- Carries the starting current in a four-pole rotor, damps its swings and holds its sheets together.
- Datum: middle of the 60 mm sheet stack, on the axis.
- Sheets: 49.5 mm outside, with 16 closed slots from 19.3 to 24.3 mm radius and four closed windows from 19 to 24.4 mm. The stack is twisted by 15° end to end.
- Shaft: a 25 mm collar touches the front of the stack.
- Stator: the rotor slides in through a 50 mm bore. End windings begin at 26.5 mm radius.
- Room along the axis: 50 mm each way.
- The rotor is balanced at both ends by adding small washers.
- 1,500 rpm, 0.51 N m; warm, closed space.
- One per motor, 5,000 a year.

Casting the cage straight into the stack fills the twisted slots and windows, joins every bar to its rings and clamps the sheets, all in one shot. Separate bars would need fitting and joining at both ends.

The end rings are 49 mm outside, to pass the 50 mm bore, and 27 mm inside, to clear the collar. Their sides are drafted, so at 8 mm long each gives the current about 8 × 10.4 = 83 mm².

Each ring carries eight pegs, 3 mm across and 4 mm long, on a 19 mm radius. Balancing washers are riveted on them, and the metal enters through the pegs of one ring, so it arrives evenly all round.

The alloy is A380, which casts well. It conducts worse than pure aluminium, so the rotor slips more before it locks and pulls less inertia into step. That has to be tested with the real load.

The model, in CadQuery:

```python
"""Cage."""

import math
import cadquery as cq

DRAFT = 2
SHEET_T, SHEETS = 0.5, 120
SLOTS = 24
POLES = 4
WINDOW_FLOOR, WINDOW_TOP, WINDOW_W, WINDOW_FLARE, WINDOW_CORNER = 19, 24.4, 12, 20, 1
BARS, BAR_PITCH, BAR_TOP, BAR_FOOT, BAR_W = 4, 13, 24.3, 19.3, 2
CAGE_D, RING_BORE, RING_L = 49, 27, 8
PEGS, PEG_R, PEG_D, PEG_L = 8, 19, 3, 4  # balancing washers are riveted on these
STACK_L = SHEETS * SHEET_T
SKEW = 360 / SLOTS


def slope(degrees):
    return math.tan(math.radians(degrees))


BAR_ANGLES = [360 / POLES * (pole + 0.5) + BAR_PITCH * (i - (BARS - 1) / 2) for pole in range(POLES) for i in range(BARS)]


def rotor_window():
    """The gap between two poles; a thin bridge closes it, so that the melt stays off the rotor's surface."""
    flare = math.radians(WINDOW_FLARE)
    # the flared side meets the top circle at this angle from the window's middle
    offset = WINDOW_W / 2 * math.cos(flare) - WINDOW_FLOOR * math.sin(flare)
    half_angle = flare + math.asin(offset / WINDOW_TOP)
    x, y = WINDOW_TOP * math.cos(half_angle), WINDOW_TOP * math.sin(half_angle)
    return (
        cq.Sketch()
        .segment((WINDOW_FLOOR, -WINDOW_W / 2), (x, -y))
        .arc((x, -y), (WINDOW_TOP, 0), (x, y))
        .segment((x, y), (WINDOW_FLOOR, WINDOW_W / 2))
        .segment((WINDOW_FLOOR, WINDOW_W / 2), (WINDOW_FLOOR, -WINDOW_W / 2))
        .assemble()
        .reset()
        .vertices()
        .fillet(WINDOW_CORNER)
        .reset()
    )


def bar_slot():
    foot, top = BAR_W / 2 - 0.2, BAR_W / 2 + 0.1
    return (
        cq.Sketch()
        .polygon([(BAR_FOOT, -foot), (BAR_TOP, -top), (BAR_TOP, top), (BAR_FOOT, foot), (BAR_FOOT, -foot)])
        .reset()
        .vertices("<X")
        .fillet(0.7)
        .reset()
        .vertices(">X")
        .fillet(1)
        .reset()
    )


def cage_bars():
    """The skewed bars; the small steps from sheet to sheet are drawn smooth."""
    window, slot = rotor_window(), bar_slot()
    places = [(window, 360 / POLES * pole) for pole in range(POLES)] + [(slot, a) for a in BAR_ANGLES]
    bars = cq.Workplane("XY")
    for face, angle in places:
        bars.add(
            cq.Workplane("XY", origin=(0, 0, -STACK_L / 2))
            .transformed(rotate=(0, 0, angle - SKEW / 2))
            .placeSketch(face)
            .twistExtrude(STACK_L, SKEW)
        )
    return bars


def cage_ring():
    core, draft = STACK_L / 2, RING_L * slope(2 * DRAFT)
    profile = (
        cq.Sketch()
        .polygon([
            (CAGE_D / 2, core),
            (CAGE_D / 2 - draft, core + RING_L),
            (RING_BORE / 2 + draft, core + RING_L),
            (RING_BORE / 2, core),
            (CAGE_D / 2, core),
        ])
        .reset()
        .vertices(">Y")
        .fillet(1)
        .reset()
    )
    pegs = (
        cq.Workplane("XY", origin=(0, 0, core + RING_L))
        .polarArray(PEG_R, 0, 360, PEGS)
        .circle(PEG_D / 2)
        .extrude(PEG_L, taper=DRAFT)
    )
    return cq.Workplane("XZ").placeSketch(profile).revolve(360, (0, 0, 0), (0, 1, 0)).union(pegs)


ring = cage_ring()
result = ring.union(ring.mirror("XY")).union(cage_bars())
```
